A person with two sound hands holds a demonstration prosthetic hand by this piece, with four fingers round it and the arm stretched out, so it must be light and kind to the palm. The hand's wrist unit sits on a flat face, whose centre is the datum: a 26 mm spigot reaches 18 mm in, and four M3 screws, 14 mm apart across the grip and 39 mm apart along it, reach 4 mm in. In the test the wrist pushes with 200 N, bends with 5 N m and twists with 3 N m; 50 are needed a year, with no budget for moulds.

Fifty a year without a mould means a print, in ABS. The shape is a closed D, 100 mm high, 75 mm deep and 32 mm thick, so both ends of the grip bar are held. Printed on its side, its layers run round the loop.

The window is 80 by 30.5 mm and leaves a grip bar 19 mm deep. A 5 mm strut crosses it between middle and ring finger. Bevels of 4.5 mm outside and 3 mm in the window keep square edges off the skin. Their creases toward the outer wall and the window's wall are rounded; those along the flat sides stay, at a blunt 135°.

For weight the loop is hollow, with 2 mm walls. Ribs of 1.6 mm divide it into cells short enough for their roofs to be bridged.

Behind the wrist's face 7.5 mm stay solid, and at least 1.8 mm of wall stands round the bore. That is 26.4 mm wide and 18.5 mm deep; 5 N m presses it with about 6 × 5000 / (18² × 26) = 3.6 MPa. The screws get holes for heat-set inserts, 5.5 mm deep.

The model, in CadQuery:

```python
"""Handle. X points to the hand, Y across the grip and Z along it.
The origin lies 8 mm in front of the flat face for the wrist unit, so the datum, that face's centre, is at (-8, 0, 0)."""

import math
import cadquery as cq

PUSH_FIT = 0.2  # a side, round a spigot in a print
INSERT_D = 4
INSERT_HOLE_L = 5.5
RING_L = 8
WRIST_L = 26  # a round wrist unit, 51 x 26
SPIGOT_D = 26
WRIST_SCREW_PITCH = (14, 39)
HANDLE_H, HANDLE_BACK, HANDLE_CORNER_X, HANDLE_FRONT_H = 100, -83, -30.5, 50
HANDLE_T = 32
HANDLE_CORNER_R, HANDLE_HEEL_R, HANDLE_BEVEL, HANDLE_EDGE_R = 16, 10, 4.5, 4
WINDOW_X, WINDOW_H, WINDOW_R, WINDOW_BEVEL = (-64, -33.5), 80, 11, 3
STRUT_W, STRUT_T = 5, 16
HANDLE_WALL, RIB_T, HANDLE_RIBS, HANDLE_RIB_PITCH, HANDLE_CROSS_RIBS = 2, 1.6, 3, 25, (-59, -38)
VENT_X, VENT_Z, VENT = -22, 2.5, (5, 1.5)


def handle_loop(inset=0.0):
    """The bevelled D, or the same shape so far inside its skin."""
    front, top, less = -RING_L, HANDLE_H / 2, inset * (2 - math.sqrt(2))
    thickness = HANDLE_T - 2 * inset
    outline = cq.Workplane("XZ", origin=(0, thickness / 2, 0)).polyline([
        (front, HANDLE_FRONT_H / 2), (HANDLE_CORNER_X, top), (HANDLE_BACK, top),
        (HANDLE_BACK, -top), (HANDLE_CORNER_X, -top), (front, -HANDLE_FRONT_H / 2)]).close()
    if inset:
        outline = outline.offset2D(-inset)
    window = (
        cq.Workplane(origin=(sum(WINDOW_X) / 2, 0, 0))
        .box(WINDOW_X[1] - WINDOW_X[0] + 2 * inset, 2 * HANDLE_T, WINDOW_H + 2 * inset)
        .edges("|Y").fillet(WINDOW_R + inset)
    )
    loop = (
        outline.extrude(thickness)
        .edges("|Y").edges(">>X[1]").fillet(HANDLE_CORNER_R - inset)
        .edges("|Y").edges("<X").fillet(HANDLE_HEEL_R - inset)
        .cut(window)
    )
    rims = [e for side in loop.faces("|Y").vals() for e in side.outerWire().Edges()]
    loop = loop.newObject([e for e in rims if e.Center().x < front - inset - 1]).chamfer(HANDLE_BEVEL - less)
    rims = [e for side in loop.faces("|Y").vals() for e in side.innerWires()[0].Edges()]
    return loop.newObject(rims).chamfer(WINDOW_BEVEL - less)


def handle_cells():
    """The hollow inside the loop, between ribs that carry its roof and the block that holds the wrist."""
    wrist_block = (
        cq.Workplane("XZ", origin=(-WRIST_L - HANDLE_WALL, 0, 0))
        .box(WRIST_L, SPIGOT_D + 2 * HANDLE_WALL, HANDLE_T, centered=(False, True, True))
    )
    front_block = (
        cq.Workplane("XZ", origin=(-RING_L - INSERT_HOLE_L - HANDLE_WALL, 0, 0))
        .box(WRIST_L, HANDLE_H, HANDLE_T, centered=(False, True, True))
    )
    ribs = (
        cq.Workplane("XZ", origin=(HANDLE_BACK / 2, 0, 0))
        .rarray(1, HANDLE_RIB_PITCH, 1, HANDLE_RIBS)
        .box(-HANDLE_BACK, RIB_T, HANDLE_T)
    )
    cross_ribs = (
        cq.Workplane("XZ")
        .pushPoints([(x, 0) for x in HANDLE_CROSS_RIBS])
        .box(RIB_T, HANDLE_H, HANDLE_T)
    )
    return handle_loop(HANDLE_WALL).cut(wrist_block).cut(front_block).cut(ribs).cut(cross_ribs)


front = -RING_L
handle = handle_loop()
for bevel in (HANDLE_BEVEL, WINDOW_BEVEL):
    creases = handle.edges("not |Y").filter(
        lambda e: all(abs(abs(v.Y) + bevel - HANDLE_T / 2) < 0.01 for v in e.Vertices()))
    handle = creases.fillet(HANDLE_EDGE_R)
handle = handle.cut(handle_cells())

# the strut between the wearer's middle and ring fingers
strut = (
    cq.Workplane("YZ", origin=(WINDOW_X[0], 0, 0))
    .slot2D(STRUT_T, STRUT_W)
    .extrude(WINDOW_X[1] - WINDOW_X[0])
)
handle = handle.union(strut)

# the seat of the wrist unit, and its sight slot
seat = cq.Workplane("YZ", origin=(front, 0, 0)).circle(SPIGOT_D / 2 + PUSH_FIT).extrude(-(WRIST_L - RING_L + 0.5))
wrist_screws = (
    cq.Workplane("YZ", origin=(front, 0, 0))
    .rarray(*WRIST_SCREW_PITCH, 2, 2)
    .circle(INSERT_D / 2)
    .extrude(-INSERT_HOLE_L)
)
vent = cq.Workplane("XZ").center(VENT_X, VENT_Z).slot2D(*VENT).extrude(HANDLE_T)

result = handle.cut(seat).cut(wrist_screws).cut(vent)
```
